The pilot contact tells a socket's contactor that the plug is fully home. It stands in the centre of an insulating floor, whose front face is the datum, and carries only signal current.

Requirements:
- 6 mm in diameter and 30 mm long in front, with a rounded nose.
- Floor 3 mm thick, hole 6.2 mm; no pulling through forward.
- Behind it, a bore that narrows to 9.3 mm; a stop 65 mm back leaves a 4 mm hole for the core.
- It takes a flexible core of up to 2.5 mm² from behind, clamped by an M3 x 5 set screw 61.5 mm back.
- The screw lies in a channel 3.6 mm wide that reaches 6.9 mm from the axis. The channel keeps the pin from turning, so the opened screw must still stand in it.
- Annual need: 40,000, for damp surroundings.

The core is thin, so the terminal can be a hole in the pin itself. I turn the pin from 9 mm brass bar, bore and cross-drill it, and plate it with nickel.

The bar's own size serves as the collar, from the floor to the rear end. It cannot pass the 6.2 mm hole, and the bore behind guides its rear end. It stops 0.1 mm short of the bore's end.

A hole 3 mm across and 7 mm deep takes the core. Beside it the wall is 3 mm thick, which gives the M3 screw six threads of 0.5 mm pitch. The tapping drill runs 0.8 mm into the far wall, so the tap can clear the bore. Opened flush with the bore, the 5 mm screw stands 2 mm out of the collar and keys the pin in its channel.

The nose has a 1.5 mm radius.

CAD program (CadQuery, mm):

```python
"""Pilot pin."""

import cadquery as cq

PILOT_D = 6
PILOT_L = 30
PLATE_T = 3
PILOT_BAR = 9
PIN_CHAMFER = 0.3
PILOT_END = -64.9
PILOT_BORE = 3
PILOT_BORE_L = 7
PILOT_SCREW_Z = -61.5
PILOT_SCREW_D = 3
PILOT_PITCH = 0.5
PILOT_RECESS = 0.8


def pin_blank(d, bar, length, end):
    """A round-nosed pin with a long collar behind the carrier's floor."""
    r, collar = d / 2, bar / 2
    return (
        cq.Workplane("XZ")
        .moveTo(0, length)
        .lineTo(r - d / 4, length)
        .tangentArcPoint((r, length - d / 4), relative=False)
        .lineTo(r, -PLATE_T)
        .lineTo(collar, -PLATE_T)
        .lineTo(collar, end + PIN_CHAMFER)
        .lineTo(collar - PIN_CHAMFER, end)
        .lineTo(0, end)
        .close()
        .revolve(360, (0, 0), (0, 1))
    )


bore = cq.Workplane("XY", origin=(0, 0, PILOT_END)).circle(PILOT_BORE / 2).extrude(PILOT_BORE_L)
screw_core = (
    cq.Workplane("YZ", origin=(PILOT_BORE / 2 + PILOT_RECESS, 0, PILOT_SCREW_Z))
    .circle((PILOT_SCREW_D - PILOT_PITCH) / 2)
    .extrude(-PILOT_BAR)
)
screw_clearance = (
    cq.Workplane("YZ", origin=(PILOT_BORE / 2 + 0.05, 0, PILOT_SCREW_Z))
    .circle(PILOT_SCREW_D / 2)
    .extrude(-PILOT_BAR)
)

result = (
    pin_blank(PILOT_D, PILOT_BAR, PILOT_L, PILOT_END)
    .cut(bore)
    .cut(screw_core)
    .cut(screw_clearance)
)
```
